We need a plate that joins a turning hub to the slide bed above it. Datum: the spin axis, x forward, y across.

**Hub, below:** 160 mm flange with a 79.97 mm spigot 4 high, eight M10 threads on a 130 mm circle (the first at 22.5° from x), and an 8 mm dowel at (65, 0) standing 9 proud.

**Bed, above:** flat, 190 wide in x and 496 long, 25 thick. It has M8 screw holes at (±32, ±85) and (±32, ±115), counterbored 12 deep from above, and locating holes for 8 mm dowels at (0, ±100). A cable comes up through the centre.

The plate passes on a tipping moment of 0.8 kN m toward +x and a torque of 180 N m. Keep mass low. 20 a year, indoors.

Two bolt patterns have to pass each other in one flat piece. The M10 screws go down into the hub first, with their heads sunk flush, and the bed then covers them and is screwed into the plate.

I mill it from 6061-T6 plate in two set-ups and anodise it. It is 190 × 260, as wide as the bed. The 12.7 mm thickness gives an M8 × 25 screw 12 mm of thread, and leaves 6.7 mm under the 6 mm deep countersinks.

Tipping about the front edge pulls each rear M8 with 800 × 0.127 / 0.0804 = 1.3 kN, far below its clamping force.

An 80 mm bore centres the plate on the spigot. The hub's dowel gets a slot, 8.05 wide and 1 mm longer along x, so it only sets the angle and doesn't fight the bore. The bed's dowels are pressed into 7.98 mm holes.

The part in CadQuery (millimetres):

```python
"""Adapter plate."""

import cadquery as cq

CLEAR = {3: 3.4, 4: 4.5, 5: 5.5, 6: 6.6, 8: 9, 10: 11}
DOWEL_FIT = 0.02  # a dowel's hole is reamed so much under its size where it is pressed, and over where it slips
SLOT_FIT, SLOT_OVER = 0.05, 1  # the second of two locating holes is a slot, so much wider and longer than its dowel
HOUSING_START = 22.5
BOLTS = 8  # M10 screws into the hub's flange
HUB_SPIGOT = 80
HUB_PCD = 130
BED_W = 190
ADAPTER_L, ADAPTER_T, ADAPTER_SINK = 260, 12.7, 23
BED_SCREWS = [(32, 85), (32, 115)]
BED_DOWEL = 100
SIDES = (-1, 1)

HUB_DOWEL = (HUB_PCD / 2, 0)
BED_HOLES = [(a * x, b * y) for x, y in BED_SCREWS for a in SIDES for b in SIDES]
BED_DOWELS = [(0, side * BED_DOWEL) for side in SIDES]

result = (
    cq.Workplane("XY")
    .rect(BED_W, ADAPTER_L)
    .circle(HUB_SPIGOT / 2)
    .extrude(-ADAPTER_T)
    .polarArray(HUB_PCD / 2, HOUSING_START, 360, BOLTS)
    .cskHole(CLEAR[10], ADAPTER_SINK, 90)
    .pushPoints(BED_HOLES)
    .hole(8)
    .pushPoints(BED_DOWELS)
    .hole(8 - DOWEL_FIT)
    .pushPoints([HUB_DOWEL])
    .slot2D(SLOT_OVER + 8 + SLOT_FIT, 8 + SLOT_FIT)
    .cutThruAll()
)
```
